When a spring-applied brake closes, its lined disc is pushed against a fixed face; that face is this part. The lining is a ring from 54 to 71 mm diameter and presses with 600 N. Of the brake's 13 N m, half is taken here.

Three M4 button-head screws, with 7.6 mm heads, hold it at 40 mm radius, 120 degrees apart, against the ends of 8 mm round spacers. A hub 36 mm square with 6 mm corner radii turns through the middle. The surrounding bore is 120.5 mm. The brake's 0.2 mm running gap is not adjusted after assembly, so the face has to be flat. The space is dry and warm. Production is 20,000 a year.

A flat ring in S235 is enough: pierced and blanked in one die, then ground on both sides to 2.8 mm. Grinding matters more than the steel, since any bow comes straight out of a 0.2 mm gap. Blackening adds no noticeable thickness, but most of its protection comes from the oil that usually finishes it, and oil on this face would rob the lining of its grip. The plate is therefore left unoiled after blackening and fitted free of grease; in this dry space the bare oxide is enough.

The bore is 50 mm. The hub measures 45.9 mm over its rounded corners, so it turns with 2 mm to spare, and the lining, which starts at 54 mm, still lies wholly on steel. The outside is 92 mm, which puts metal under the whole of each screw head and leaves 3.75 mm outside the 4.5 mm holes.

Half the torque at 40 mm radius is 6500 / 40 = 163 N, or 54 N a screw, which clamping friction carries easily.

The model, in build123d:

```python
"""Brake plate."""

from math import cos, radians, sin
from build123d import *

BRAKE_R = 40
BRAKE_SCREW_ANGLES = (30, 150, 270)
BRAKE_PLATE_T = 2.8
BRAKE_PLATE_BORE = 50
BRAKE_PLATE_D = 92
CLEAR = {3: 3.4, 4: 4.5, 6: 6.6}


def polar(r, angle):
    return r * cos(radians(angle)), r * sin(radians(angle))


def outline(points, plane=Plane.XY):
    """A sketch through points (x, y) or (x, y, corner radius)."""
    if sum(a[0] * b[1] - a[1] * b[0] for a, b in zip(points, [*points[1:], points[0]])) < 0:
        points = points[::-1]
    with BuildSketch() as sketch:
        Polygon(*(p[:2] for p in points), align=None)
        for radius in {p[2] for p in points if len(p) > 2}:
            corners = [Vector(p[:2]) for p in points if p[2:] == (radius,)]
            fillet([v for v in sketch.vertices() if any((Vector(v) - c).length < 1e-4 for c in corners)], radius)
    return plane * sketch.sketch


def section(points):
    """A half section (radius, z) to revolve about z."""
    return outline(points, Plane.XZ)


def ring(bore, outside, z0, z1):
    return section([(bore / 2, z0), (outside / 2, z0), (outside / 2, z1), (bore / 2, z1)])


def at(r, angles, z=0):
    return [(*polar(r, a), z) for a in angles]


with BuildPart() as plate:
    revolve(ring(BRAKE_PLATE_BORE, BRAKE_PLATE_D, 0, BRAKE_PLATE_T), Axis.Z)
    with Locations(*at(BRAKE_R, BRAKE_SCREW_ANGLES)):
        Hole(CLEAR[4] / 2)

result = plate.part
```
